- Mounts a 1.5 kg power supply on the shelf of a chiller, so that a technician can lift it out from above. Nobody can reach under the shelf.
- Datum: bench level, middle of the case front; x right, y rear, z up, in mm.
- Supply: 41 wide, 200 long, 124 high, centred at x -80.5, y 268. Its only threads are M4, in its underside, at x -90.5 and -70.5, y 193 and 343. Terminals project 8 from each end.
- Shelf: top z 180, M4 studs, 8.8 high, at x/y -51/195, -51/341 and -80/388. Under the supply's threads it has 10 mm holes.
- Free width: from the case wall at x -104 to a circuit board at x -40. At y 381, z 189 the tip of an M4 screw stands in from the wall to x -99.
- The machine may be laid on its side in transport.
- Dry indoor air. Order quantity 1,500 a year.

The supply can only be screwed from below, and below is out of reach once it stands on the shelf. So a plate is screwed to it on the bench, and the pair drops over the three studs. The nuts then go on from above.

The plate is flat 1.2 mm galvanised steel, punched with no bends. Its body is 39 wide, slightly narrower than the supply. It runs on behind to y 396, where the rear stud stands clear of the terminals. Two ears, 24 long, reach right to the other studs and stop at x -44, 4 short of the circuit board.

The screw heads hang below the plate into the shelf's 10 mm holes, so the plate lies flat.

From y 374 to the rear end the left edge is cut back from x -100 to x -97, so that the plate lifts out past the screw in the case wall. A straight edge would catch the screw's tip, at x -99, after 5.8 of lift, where the studs still leave the plate only 0.25 to move aside. The cut clears the tip by 2.

With the machine on its left side, the supply's weight acts 63 above the shelf. The plate tips about its left edge, 49 from the ear studs: 15 N x 63 / 49 = 19 N, shared by two nuts. The right side is worse: the plate tips about the ends of its ears, only 7 from their studs. Without help from the rear nut that makes 15 N x 63 / 7 = 135 N, or 68 N on each ear's nut, which M4 bears easily. The same 945 N mm bends the two ears, each 24 x 1.2 in section, with 82 MPa; mild steel sheet yields at some 200. All seven holes are 4.5, for M4.

CAD program (build123d, mm):

```python
"""Supply plate. Lifts off three studs together with the supply.

x and y count from the brief's datum; z = 0 is the plate's underside, 180 above the bench.
"""

from build123d import *

T = 1.2
M4_CLEAR = 4.5
SUPPLY = (41, 200, 124)
SUPPLY_AT = (-80.5, 268)
SUPPLY_SCREWS = [(x, y) for x in (-10, 10) for y in (-75, 75)]
SUPPLY_STUDS = [(-51, 195), (-51, 341), (-80, 388)]
TIP_CUT = (-97, 374)  # left of and behind this point the plate is cut away, to pass the screw in the case wall
HANGING = (Align.CENTER, Align.CENTER, Align.MAX)


def holes(places, d, depth):
    with Locations(*places):
        Cylinder(d / 2, depth, align=HANGING, mode=Mode.SUBTRACT)


with BuildPart() as plate:
    with BuildSketch():
        with Locations((SUPPLY_AT[0], SUPPLY_AT[1] + 15)):
            Rectangle(SUPPLY[0] - 2, SUPPLY[1] + 26)
        with Locations(*SUPPLY_STUDS[:2]), Locations((-4, 0)):
            Rectangle(22, 24)
        with Locations(TIP_CUT):
            Rectangle(10, 30, align=(Align.MAX, Align.MIN), mode=Mode.SUBTRACT)
    extrude(amount=T)
    holes([(*at, T) for at in SUPPLY_STUDS] + [Location(SUPPLY_AT) * Location((*at, T)) for at in SUPPLY_SCREWS], M4_CLEAR, T)

result = plate.part
```
